We want the control electronics of a driverless truck on one plate that is wired on the bench and then goes into the column through an opening 240 mm wide. It screws to two level rails, M5 at y = ±100, 530 mm apart. Datum: centreline, lower rail.

Units, by centre (y, z) and spacing of their two M4 ear screws:
- computer (20, 460), 158
- controller (20, 360), 158
- network unit (-47, 195), 78
- safety relay (-50, 70), 84
- converter (50, 70), 68

A circuit board at (56, 195) stands on four M3 spacers at 90 x 60. Together they weigh about 3 kg and give off some 50 W without a fan. A buzzer 20 mm across sticks through the plate's plane at (-110, 207). The truck shakes on floor joints. 100 a year.

The plate must pass the opening, so it is 230 mm wide, and 554 mm long to reach 12 mm past the screws in each rail. Everything screws on from the front, because nobody can get behind it once it is in.

That calls for threads in the plate itself. I use 6 mm aluminium 6061-T6: an M4 screw gets one and a half diameters of thread, and the metal spreads the computer's heat to cooler parts of the plate. It weighs 230 x 554 x 6 x 2.7e-6 = 2.1 kg, where steel would be 6, high up on the truck.

The outline and the rail holes are laser-cut. The holes for the units and the board's spacers are too small to laser cleanly in 6 mm aluminium, so they are drilled 3.3 and 2.5 mm and tapped M4 and M3. Four 5.5 mm clearance holes meet the rails. A notch in one edge, 32 mm high, clears the buzzer's body, so the plate slides straight in with the buzzer already fitted. The bare metal is left uncoated, which keeps the units in good contact.

CAD program (CadQuery, mm):

```python
"""Control plate. y is from the centreline, z from the floor: the brief's datum, the lower rail, is at z = 1005.
The units sit on the face at x = 0, which looks toward -x, so +y is on the left seen from the front. Tapped holes are drawn at thread size."""

import cadquery as cq


def grid(us, vs): return [(u, v) for u in us for v in vs]


def pair(v, about=0): return (about - v, about + v)


CLEAR = {3: 3.4, 4: 4.5, 5: 5.5, 6: 6.6, 8: 9, 10: 11, 12: 13.5, 16: 17.5}  # ISO 273 medium
WALL = 6
COLUMN_Y = 150
BUZZER_AT = (-110, 1212)
RAIL_Z = (1005, 1535)
RACK_Y = 115
RACK_SCREWS = grid(pair(100), RAIL_Z)
RACK_GEAR = {"computer": (20, 1465, 170, 100, 50, 7, 20, 15), "controller": (20, 1365, 170, 90, 38, 7, 20, 15), "switch": (-47, 1200, 90, 70, 36, 3, 20, 15),
             "relay": (-50, 1075, 96, 90, 68, 4, 16, 11), "converter": (50, 1075, 80, 90, 56, 3, 16, 11)}
BOARD_AT = (56, 1200)
BOARD_HOLES = grid(pair(45), pair(30))


def ears(gear): return [(y, gear[1]) for y in pair(gear[2] / 2 - 6, gear[0])]


def panel(u0, u1, v0, v1, r):
    return (cq.Workplane("YZ").center((u0 + u1) / 2, (v0 + v1) / 2)
            .rect(u1 - u0, v1 - v0).extrude(WALL).edges("|X").fillet(r))


def holes(d, places):
    return cq.Workplane("YZ").pushPoints(places).circle(d / 2).extrude(WALL)


result = (
    panel(*pair(RACK_Y), RAIL_Z[0] - 12, RAIL_Z[1] + 12, 5)
    .cut(panel(-COLUMN_Y, BUZZER_AT[0] + 14, *pair(16, BUZZER_AT[1]), 5))
    .cut(holes(CLEAR[5], RACK_SCREWS))
    .cut(holes(4, [p for gear in RACK_GEAR.values() for p in ears(gear)]))
    .cut(holes(3, [(BOARD_AT[0] + y, BOARD_AT[1] + z) for y, z in BOARD_HOLES]))
)
```
